This hub carries a plastic track sprocket on the tapered end of a stainless drive shaft. Two of them share each shaft. Datum: the plane where the taper is 34 mm across; outboard is positive.

- Taper 1:10 on diameter, narrowing outboard; the shaft ends at +36 mm.
- Key 10 mm wide, its top 19 mm from the axis.
- An M10 end screw with a 38 mm washer pushes the hub on with 20 kN.
- Sprocket: seat at +9 mm, bore 50 mm, web 14 mm thick, six M8 bolts on a 72 mm circle.
- A 6 mm dowel on the same circle, in line with the key, keeps both sprockets in step.
- A fixed seal carrier ends at -2 mm.
- Peak torque 175 N m per hub, both ways.
- Sea water with sand, and removable on site. 48 a year.

Torque that reverses would hammer a loose key, so the taper should carry it by friction. At a friction of 0.12, 20 kN on a 1:10 taper presses with about 118 kN, and 0.12 x 118 kN x 16 mm gives 225 N m. That is more than the 175 needed, and the key is a reserve.

The hub is 38 mm long. It stands 2 mm past the shaft's end, so the washer always pushes on the hub.

A flange 88 mm across and 9 mm thick puts the sprocket on its seat and holds the six M8 threads, which also take a puller once the sprocket is off. The dowel hole between them is reamed to 5.98 mm for a press fit. The 49.9 mm spigot centres the sprocket and leaves 5 mm of metal outside the keyway's corners.

316 stainless suits the wet joint with the shaft, but two stainless faces pressed together dry can gall and seize, and the hub would not come off on site. So the taper gets a graphite-free anti-seize paste at each fitting. Should that lower the friction to 0.08, the taper presses with about 154 kN, and 0.08 x 154 kN x 16 mm gives 197 N m, still more than 175. The hub is turned, its keyway broached, and it is passivated.

The model, in OpenSCAD:

```openscad
// Sprocket hub.

$fn = 192;

eps = 0.01;

LEAD_IN = 1;
EDGE = 0.5;

HUB_L = 38;
HUB_D = 50;
HUB_FLANGE_D = 88;
HUB_FLANGE_T = 9;
HUB_BORE = 34;
HUB_TAPER = 1 / 10;  // at a friction of 0.12 the end screw's 20 kN seats the hub with 36 MPa, which carries 225 N m without the key; at 0.08 it carries 197
DOWEL_D = 6;
SPROCKET_BOLT_D = 8;
SPROCKET_BOLT_R = 36;
SHAFT_KEY = [32, 10, 8];
SHAFT_KEY_SINK = 5;
KEY_SEAT_D = HUB_BORE - 2;
KEY_ROOF = 0.3;
SPIGOT_PLAY = 0.1;

pilot = HUB_D - SPIGOT_PLAY;
taper_angle = atan(HUB_TAPER / 2);
keyway_roof = KEY_SEAT_D / 2 - SHAFT_KEY_SINK + SHAFT_KEY[2] + KEY_ROOF;

module hub_body() {
    rotate_extrude()
        polygon([
            [HUB_BORE / 2 + EDGE, 0],
            [HUB_FLANGE_D / 2 - EDGE, 0],
            [HUB_FLANGE_D / 2, EDGE],
            [HUB_FLANGE_D / 2, HUB_FLANGE_T - EDGE],
            [HUB_FLANGE_D / 2 - EDGE, HUB_FLANGE_T],
            [pilot / 2, HUB_FLANGE_T],
            [pilot / 2, HUB_L - LEAD_IN],
            [pilot / 2 - LEAD_IN, HUB_L],
            [(HUB_BORE - HUB_TAPER * HUB_L) / 2, HUB_L],
            // the chamfer's leg runs along the tapered bore
            [HUB_BORE / 2 - EDGE * sin(taper_angle), EDGE * cos(taper_angle)]
        ]);
}

module hub_keyway() {
    translate([0, -SHAFT_KEY[1] / 2, -eps])
        cube([keyway_roof, SHAFT_KEY[1], HUB_L + 2 * eps]);
}

module flange_hole(d) {
    translate([SPROCKET_BOLT_R, 0, -eps])
        cylinder(d = d, h = HUB_FLANGE_T + 2 * eps);
}

difference() {
    hub_body();
    hub_keyway();
    for (k = [0 : 5])
        rotate([0, 0, 30 + k * 60])
            flange_hole(SPROCKET_BOLT_D);
    flange_hole(DOWEL_D - 0.02);
}
```
